The cage of a livestock scale hangs at its four corners, each from a steel stirrup. Please design the piece that joins cage to stirrup; we need 600 a year.

Take the top face of the cage's rail as datum. The rail with its reinforcement is 11 mm thick and has a 13 mm hole. Directly above the hole, 63 mm up, is the seat in the stirrup: the round bottom, 14 mm wide, of a window in an 8 mm plate, with 9 mm of metal below it. The piece comes in through the window from the side.

The load is 3,000 N, and 4,500 N must leave no set. The cage must be levelled at each corner and then locked. It sways about 4 mm, and the piece mustn't jump out of the stirrup on a rough yard. It gets wet and dirty.

This is a hook with a threaded shank, so that two nuts, above and below the rail, both level and lock the corner. A 12 mm rod suits the 13 mm hole and the 14 mm window.

The crown is bent to a 15 mm mean radius. A double bend in the neck brings its top over the shank, so the load doesn't tip the hook in its hole. The side of the crown is still 15 mm off the load line. On the inside of that bend I get about 410 MPa at 3,000 N and 610 at 4,500 N. Structural steel would yield, so it is 42CrMo4, threaded and bent while annealed, then hardened and tempered.

The tail runs on 14 mm past the bend and ends about 10 mm below the seat, so a jolt has to lift the cage that far to free it. Some 28 mm of straight shank stands above the rail, the lowest 13 mm of it threaded for the upper nut and for levelling.

CAD program (CadQuery, mm):

```python
"""Cage hook. The origin is the centre of the crown's bend, 55 mm above the rail's top face."""

import cadquery as cq
from math import cos, radians, sin

HOOK_D = 12
HOOK_R = 15
HOOK_L = 82
HOOK_NECK = 45
HOOK_WRAP = 175
HOOK_TAIL = 14
HOOK_SLANT = HOOK_R * (2 * cos(radians(HOOK_NECK)) - 1) / sin(radians(HOOK_NECK))  # brings the crown over the shank
HOOK_SHANK = HOOK_L - 2 * HOOK_R * sin(radians(HOOK_NECK)) - HOOK_SLANT * cos(radians(HOOK_NECK))


def arc_point(x, z, angle):
    return (x + HOOK_R * cos(radians(angle)), z + HOOK_R * sin(radians(angle)))


neck = (HOOK_R, HOOK_SHANK - HOOK_L)
crown = (0, 0)

path = (
    cq.Workplane("XZ")
    .moveTo(0, -HOOK_L)
    .lineTo(0, HOOK_SHANK - HOOK_L)
    .threePointArc(arc_point(*neck, 180 - HOOK_NECK / 2), arc_point(*neck, 180 - HOOK_NECK))
    .lineTo(*arc_point(*crown, -HOOK_NECK))
    .threePointArc(
        arc_point(*crown, HOOK_WRAP / 2 - HOOK_NECK),
        arc_point(*crown, HOOK_WRAP - HOOK_NECK),
    )
    .polarLine(HOOK_TAIL, HOOK_WRAP - HOOK_NECK + 90)
)

result = cq.Workplane("XY", origin=(0, 0, -HOOK_L)).circle(HOOK_D / 2).sweep(path)
```
